A drone's folding arm is held open or folded by a spring that presses this cam onto a fixed toothed seat. The cam turns with the arm and slides along the hinge pin.
- Pin: 2.6 mm.
- Arm bore: 6.2 mm at its mouth, with two keyways 2.04 mm wide there, out to radius 4.74, 90° apart. Bore and keyways narrow inward by 0.5° a side; the keys work 1.8 to 3.9 mm deep.
- Seat: two opposite teeth, 1.1 mm high, out to radius 2.85. Flanks are screw surfaces that fall 0.026 mm a degree; crests are rounded over 22° each side.
- With the arm folded, the seat's teeth lie 56° from the line midway between the keyways. The crest must be passed after those 56°; full swing is 105° or 112°.
- Spring: 5.8 mm outside, 33 N at the stops, about 50 N at the crest.
- Torque to pass the crest: 0.1 N m, greased.
- 240,000 a year.

The cam rubs under load at every fold, so it is acetal, which slides well on greased plastic. At 240,000 a year it is injection moulded, teeth and all.

Its two teeth copy the seat's screw surfaces, so near the stops the pair bears face on face. Within 44° of the crest the rounded crests meet along a line. They lie midway between the keys, which puts the crest 56° from folded. Since the flanks keep falling to both sides, the spring presses the arm home at either end.

Above the teeth is a disc of 5.9 mm, 1.2 mm thick, with a flat top for the spring. The keys are 1.8 mm wide and reach radius 4.5, which leaves 0.12 - 3.9 × tan 0.5° = 0.09 mm a side to slide at their deepest. Passing the crest puts 100/3.7 = 27 N on them, shared by two: roughly 10 MPa on their flanks. The 2.8 mm bore clears the pin by 0.1 mm all round.

The part in CadQuery (millimetres):

```python
"""Hinge cam."""

import math
import cadquery as cq

play = 0.1  # round a piece that is let into another
pin_d = 2.6
cam_d, cam_h, tooth_h, tooth_r = 5.9, 2.3, 1.1, 2.85
cam_rise, cam_crest = 0.026, 22  # mm a degree on the flanks; degrees each side of the crest that are rounded
key_w, key_r, key_turn = 1.8, 4.5, 45


def cam_teeth():
    """Two teeth of a face cam, along x, that stand on z = 0. Their flanks are screw surfaces, on which cam and seat bear face on face."""
    def section(middle, turn):
        fall = turn ** 2 / (2 * cam_crest) if abs(turn) < cam_crest else abs(turn) - cam_crest / 2
        top = tooth_h - cam_rise * fall
        angle = math.radians(middle + turn)
        corners = [(1, -0.5), (3.2, -0.5), (3.2, top), (1, top)]
        return cq.Wire.makePolygon(
            [cq.Vector(r * math.cos(angle), r * math.sin(angle), z) for r, z in corners], close=True
        )

    teeth = cq.Workplane("XY")
    for middle in (0, 180):
        teeth.add(cq.Solid.makeLoft([section(middle, turn) for turn in range(-55, 56, 11)]))
    blank = cq.Workplane("XY").circle(tooth_r).extrude(2 * tooth_h, both=True)
    first, second = teeth.vals()
    return cq.Workplane(obj=first).union(cq.Workplane(obj=second)).intersect(blank)


def cam_key():
    return (
        cq.Workplane("XY", origin=(2, 0, tooth_h))
        .box(key_r - 2, key_w, cam_h - tooth_h, centered=(False, True, False))
        .edges("|Z and >X")
        .fillet(0.4)
    )


def make_hinge_cam():
    """A disc with two keys; the two teeth under it climb over those of the seat between folded and open."""
    cam = cq.Workplane("XY", origin=(0, 0, tooth_h)).circle(cam_d / 2).extrude(cam_h - tooth_h)
    for way in (1, -1):
        cam = cam.union(cam_key().rotate((0, 0, 0), (0, 0, 1), way * key_turn))
    cam = cam.union(cam_teeth().rotate((0, 0, 0), (1, 0, 0), 180).translate((0, 0, tooth_h)))
    pin = cq.Workplane("XY").circle(pin_d / 2 + play).extrude(1.5 * cam_h, both=True)
    return cam.cut(pin)


result = make_hinge_cam()
```
